A robot's crank carries a two-part counterweight; this is the part next to the crank. Coordinates are along and above the crank's line, from its axis.

- Crank: flat pad with M16 threads, 34 mm deep, at (675, −50), (722, −72), (675, 20), (778, −28); 12 mm dowels, 12 mm proud, at (720, −20), (780, 85).
- Outer part: about 200 kg, hung on this one's other face by M16 screws at (750, 60), (800, 28), (822, 100), (872, 54).

Aim for about 50 kg. A turret wall stands 226 mm from the pad. A pin flange ends 630 mm out. Stay under a line rising 10° from the axis, where the lower arm comes close. With the crank 39° below level, stay less than 550 mm below the axis. The crank starts and stops hard all day. 200 a year.

Only mass in the right place is wanted, so plain S235 plate does it, flame-cut to shape. At 200 mm thick it uses the space up to the turret's wall and leaves 26 mm. The five-sided outline runs from 648 to 910 mm out, its lower edge sloped to clear the turret's floor and its top kept below the lower arm. About 34,000 mm² × 200 mm gives some 52 kg after drilling.

Screws through the full thickness would be very long. Counterbores 66 mm deep leave 134 mm under the heads, so M16 × 160 screws reach 26 mm into the crank. Two 12.05 mm holes, 14 mm deep, drop over the dowels, which locate the plate. The friction under the tightened screws carries the shear; the dowels have a little play and take it only if the plate slips. The outer face has four M16 threads, 36 mm deep, for the other weight.

The model, in build123d:

```python
"""Inner weight. x and y run along and above the crank's line, from its axis; z = 0 is the outer face, and z = 200 lies on the crank's pad."""

import math
from typing import NamedTuple
from build123d import *

LEAD_IN = 1  # chamfer at the mouth of a seat
RUN = 0.05
PITCHES = {3: 0.5, 4: 0.7, 5: 0.8, 6: 1, 8: 1.25, 10: 1.5, 12: 1.75, 16: 2, 24: 3}  # ISO 261 coarse
CLEAR = {3: 3.4, 4: 4.5, 5: 5.5, 6: 6.6, 8: 9, 10: 11, 12: 13.5, 16: 17.5}  # ISO 273 medium
SINKS = {5: 10, 6: 11, 8: 15, 10: 18, 12: 20, 16: 26}  # DIN 974 counterbores
GROOVE = (3, 1.55)
DOWEL_D = 12
DOWEL_L = 24
INNER_WEIGHT = [(648, -60, 20), (720, -104, 40), (922, 54, 20), (824, 132, 30), (648, 36, 20)]
WEIGHT_T = 200
WEIGHT_GRIP = (134, 128)
WEIGHT_SCREWS, WEIGHT_DOWELS = [(675, -50), (722, -72), (675, 20), (778, -28)], [(720, -20), (780, 85)]
OUTER_SCREWS = [(750, 60), (800, 28), (822, 100), (872, 54)]
UP = (0, 0, 1)
REAR = (1, 0, 0)
HOME = Location()


def spot(x, y, z, way=UP, toward=None):
    """A place whose z points that way."""
    return Plane((x, y, z), toward or (UP if way[0] else REAR), way).location


def lift(at, z, turn=0):
    return at * Location((0, 0, z), (0, 0, turn))


def flip(at):
    return at * Location((0, 0, 0), (180, 0, 0))


def grid(at, points):
    return [at * Location((u, v, 0)) for u, v in points]


def corners(w, h, r=0, u=0, v=0):
    return [(u + a * w / 2, v + b * h / 2, r) for a, b in ((-1, -1), (1, -1), (1, 1), (-1, 1))]


def outline(plane, points):
    """A face from corners (u, v) or (u, v, radius)."""
    bends = []
    for k, p in enumerate(points):
        here, before, after = (Vector(*q[:2]) for q in (p, points[k - 1], points[(k + 1) % len(points)]))
        a, b = (before - here).normalized(), (after - here).normalized()
        r, half = p[2] if len(p) > 2 else 0, math.radians(a.get_angle(b)) / 2
        reach = r / math.tan(half)
        bends.append([here + a * reach, here + (a + b).normalized() * (r / math.sin(half) - r), here + b * reach] if r else [here])
    edges = []
    for bend, following in zip(bends, bends[1:] + bends[:1]):
        if len(bend) == 3:
            edges.append(Edge.make_three_point_arc(*bend))
        if (following[0] - bend[-1]).length > 1e-6:
            edges.append(Edge.make_line(bend[-1], following[0]))
    return Face(Wire(edges)).moved(plane.location)


def prism(face, way, lo, hi, edge=0):
    """A face drawn out from lo to hi along an axis, with its rims rounded."""
    way = Vector(way)
    solid = Solid.extrude(face.moved(Location(way * lo)), way * (hi - lo))
    if edge:
        rims = [e for e in solid.edges() if abs((e.position_at(0) - e.position_at(0.5)).dot(way)) < 1e-6]
        solid = solid.fillet(edge, rims)
    return solid


def plan_slab(points, z0, z1, edge=0, mode=Mode.ADD):
    add(prism(outline(Plane.XY, points), UP, z0, z1, edge), mode=mode)


class Cut(NamedTuple):
    """A machined feature. Each place is its mouth, with z out of the metal."""
    kind: str
    name: str
    places: list
    d: float
    depth: float
    cored: float = 0  # the opening that is there before
    pitch: float = 0
    lead: float = LEAD_IN


def bored(name, places, d, depth, cored=0):
    return Cut("bore", name, places, d, depth, cored)


def drilled(name, places, d, depth):
    return Cut("drill", name, places, d, depth)


def spotfaced(name, places, d, height):
    """Seats for screw heads. Each place is the seat itself."""
    return Cut("spot", name, [lift(at, height) for at in places], d, height)


def tapped(name, places, d, depth, pitch=0):
    return Cut("tap", name, places, d, depth, 0, pitch or PITCHES[d])


def pilot_hole(cut):
    """Diameter and depth of the drill before a tap or a reamer."""
    return (round(cut.d - cut.pitch + 0.01, 1), cut.depth + 3 * cut.pitch) if cut.kind == "tap" else (cut.d - 0.3, cut.depth + 2)


def machine(cuts):
    """Takes the machined features off the part that is being built."""
    tools = []
    for cut in cuts:
        high = cut.depth + (cut.kind == "face")
        if isinstance(cut.d, tuple):
            tool = prism(outline(Plane.XY, corners(*cut.d)), UP, 0, high)
        else:
            r, low = cut.d / 2, -cut.depth
            if cut.kind in ("face", "undercut"):
                section = [(0, 0), (r, 0), (r, high), (0, high)]
            elif cut.kind == "spigot":
                section = [(r, low), (cut.cored / 2, low), (cut.cored / 2, 0.5), (r - LEAD_IN - 0.5, 0.5), (r, -LEAD_IN)]
            elif cut.kind == "seat":
                section = [(0, low), (r, low), (r, -cut.lead), (r + cut.lead, 0), (0, 0)]
            elif cut.kind == "groove":
                section = corners(GROOVE[0], cut.depth, 0, r, low / 2)
            elif cut.kind == "way":  # it ends in the drill's point
                section = [(0, low - 0.6 * (r - 0.5)), (0.5, low - 0.6 * (r - 0.5)), (r, low), (r, 0), (0, 0)]
            elif cut.kind in ("tap", "ream"):
                d, depth = pilot_hole(cut)
                section = [(0, -depth), (d / 2, -depth), (d / 2, low), (r, low), (r, 0), (0, 0)]
            else:
                section = [(0, low), (r, low), (r, 0), (0, 0)]
            tool = Solid.revolve(outline(Plane.XZ, section), 360, Axis.Z)
        tools += [tool.moved(at) for at in cut.places]
    if tools:
        add(tools, mode=Mode.SUBTRACT)


INNER_HEADS, OUTER_HEADS = ([flip(at) for at in grid(spot(0, 0, WEIGHT_T - grip), places)] for grip, places in zip(WEIGHT_GRIP, (WEIGHT_SCREWS, OUTER_SCREWS)))


def weight_screws(heads, grip):
    return [spotfaced("counterbores", heads, SINKS[16], WEIGHT_T - grip), drilled("screws", heads, CLEAR[16], grip + 1)]


INNER_WEIGHT_CUTS = [
    *weight_screws(INNER_HEADS, WEIGHT_GRIP[0]),
    bored("dowels", grid(spot(0, 0, WEIGHT_T), WEIGHT_DOWELS), DOWEL_D + RUN, DOWEL_L / 2 + 2),
    tapped("screws from the outer plate", [flip(at) for at in grid(HOME, OUTER_SCREWS)], 16, 36),
]
edge = INNER_WEIGHT
cuts = INNER_WEIGHT_CUTS

with BuildPart() as plate:
    plan_slab(edge, 0, WEIGHT_T)
    machine(cuts)

result = plate.part
```
